In a toy car's steering, an arm must turn freely on a 7.2 mm journal on the servo's hub and push a rack 8.5 mm each way when the servo swings 41 degrees. Heights run from the top of the rack's fork, whose slot is 3.3 mm wide and 3.4 deep: the servo's collar ends at 0.2 mm, the journal runs from 0.4 to 2.3, and above it a torsion spring's two parallel legs of 1.1 mm wire lie at 2.9 and 6.5, with 3.5 mm between them, reaching 14.6 mm from the axis. The legs drive the arm and let it swing aside when a wheel is struck, passing at most 0.18 N·m; the hub's own post stands between them from 7.9 to 10.1 mm out.

The travel fixes the radius: 8.5 mm / sin 41° = 13 mm. Both the rack's pin and the post between the spring's legs stand there, one below the arm and one above, clear of the hub's post.

Acetal slides well in the rack without oil. The hub is acetal too, and that pair rubs and wears more, but it will do here, as the arm turns on the hub only when a wheel is struck. The arm is a 1.8 mm plate that fits the journal's height, with 0.16 mm of play on its diameter and a 2 mm ring round the hole.

The lower pin is 3.1 mm, for 0.2 mm of play in the slot, and ends 0.3 mm above its floor. The upper post is 3.5 mm, the gap between the legs, so the steering has little slack, and 5 mm tall to meet both.

At 0.18 N·m the force is 14 N. The upper leg acts 4.3 mm above the plate: 59 N·mm on 4.2 mm³ is 14 MPa, which acetal carries easily.

The model, in FreeCAD:

```python
"""Servo horn. It turns on the saver's hub when a wheel is struck; one pin runs in the rack, the other stands between the spring's legs.
The servo's axis is the z axis, and z = 0 lies 10.6 mm below the top of the rack's fork."""

import math
import FreeCAD as App
import Part
from FreeCAD import Vector

FINE_DRAFT = 0.6  # ribs, bosses, bores
SHAFT_Z = 50  # gearbox output
TRACK_BALL_Z = 5.4
STUD_H = 3.4
RACK_Z = SHAFT_Z + TRACK_BALL_Z + STUD_H
RACK_T = 4
SERVO_Z = 56.2
HORN_R = 13
HORN_PIN_D = 3
HORN_Z = (11, 12.8)
HORN_JOURNAL_D = 7.2
SAVER_POST_W = 3.5
SAVER_WIRE = 1.1
SAVER_TURNS = 3
SAVER_PITCH = 1.2
SAVER_Z = HORN_Z[1] + 0.1 + SAVER_WIRE / 2
SAVER_TOP = SAVER_Z + SAVER_TURNS * SAVER_PITCH + SAVER_WIRE / 2 + 0.2


def peg(at, d, start, end, draft=FINE_DRAFT):
    """A round boss along z, of diameter d at start."""
    length = abs(end - start)
    tip = d / 2 - length * math.tan(math.radians(draft))
    return Part.makeCone(d / 2, tip, length, Vector(*at, start), Vector(0, 0, end - start))


low, high = HORN_Z
hub = Part.makeCylinder(5.7, high - low, Vector(0, 0, low))
end = Part.makeCylinder(2.6, high - low, Vector(HORN_R, 0, low))
end = end.rotated(Vector(HORN_R, 0, 0), Vector(0, 0, 1), 180)  # seam inside the arm
outline = [(0, -5), (HORN_R, -2.5), (HORN_R, 2.5), (0, 5), (0, -5)]
arm = Part.Face(Part.makePolygon([Vector(x, y, low) for x, y in outline])).extrude(Vector(0, 0, high - low))
horn = hub.multiFuse([arm, end]).removeSplitter()
horn = horn.cut(Part.makeCylinder(HORN_JOURNAL_D / 2 + 0.08, high - low, Vector(0, 0, low)))
horn = horn.multiFuse([
    peg((HORN_R, 0), HORN_PIN_D + 0.1, low, RACK_Z + RACK_T + 0.9 - SERVO_Z),
    peg((HORN_R, 0), SAVER_POST_W, high, SAVER_TOP),
]).removeSplitter()

result = horn
Part.show(result)
```
